The lift frame of our rack robot rises 60 mm on links, which don't hold it sideways. Two upright posts under it do that, and this is the post.

Take the underside of the frame, a 20 mm steel plate, as datum. The post hangs from it into a fixed sleeve. Two plain bushes of 20 mm bore fill the sleeve from 1 to 41 mm below its top. That top is 2 mm below the datum when lowered and 62 mm when raised.

Two sensors with 8 mm faces look at the post from the side, 50 and 100 mm below the sleeve's top. Raised, the post must wholly clear the upper one; lowered, it must wholly cover the lower one.

In a hard stop each post takes about 0.9 kN sideways at the frame. No oil, some dust. 600 a year, replaceable once the frame is lifted off.

The sensors set the length. To clear the upper face when raised, the post must end less than 62 + 46 = 108 mm below the frame. To cover the lower one it must reach past 2 + 104 = 106 mm. I make it 107 mm. Raised, it still passes the lower bush, which ends at 103 mm.

It is ground to 19.9 mm, so it has 0.1 mm of play in the bushes and won't bind when the links push slightly askew. 0.9 kN at 73 mm, the middle of the upper bush, is 66 N m and bends it with about 85 MPa.

Stainless 303 turns well and needs no coating, which would wear off in the bushes.

The top 6 mm are 19.96 mm across and enter a seat in the frame, which places the post and takes the side force. An M8 thread, 17 mm deep, draws it up with a screw from above. Both ends are chamfered.

The part in CadQuery (millimetres):

```python
"""Guide post."""

import cadquery as cq

PIN_D = 20
PIN_PLAY = 0.04
LEAD_IN = 0.8
JOURNAL = PIN_D - PIN_PLAY
GUIDE_D = PIN_D - 0.1
GUIDE_SINK = 6
GUIDE_L = 107
PITCH = {3: 0.5, 4: 0.7, 5: 0.8, 6: 1, 8: 1.25, 10: 1.5}


def blind_thread(d, top, depth):
    """Tapped to that depth, and drilled three pitches further."""
    core = d - PITCH[d]
    tapped = top - depth
    drilled = tapped - 3 * PITCH[d]
    return (
        cq.Workplane("XZ")
        .polyline([
            (0, top),
            (d / 2, top),
            (d / 2, tapped),
            (core / 2, tapped),
            (core / 2, drilled),
            (0, drilled - 0.3 * core),
        ])
        .close()
        .revolve(360, (0, 0, 0), (0, 1, 0))
    )


GUIDE_THREAD = 17

post = (
    cq.Workplane("XY")
    .circle(GUIDE_D / 2)
    .extrude(-GUIDE_L)
    .union(cq.Workplane("XY").circle(JOURNAL / 2).extrude(GUIDE_SINK))
    .faces("<Z or >Z")
    .edges()
    .chamfer(LEAD_IN)
    .cut(blind_thread(8, GUIDE_SINK, GUIDE_THREAD))
)

result = post
```
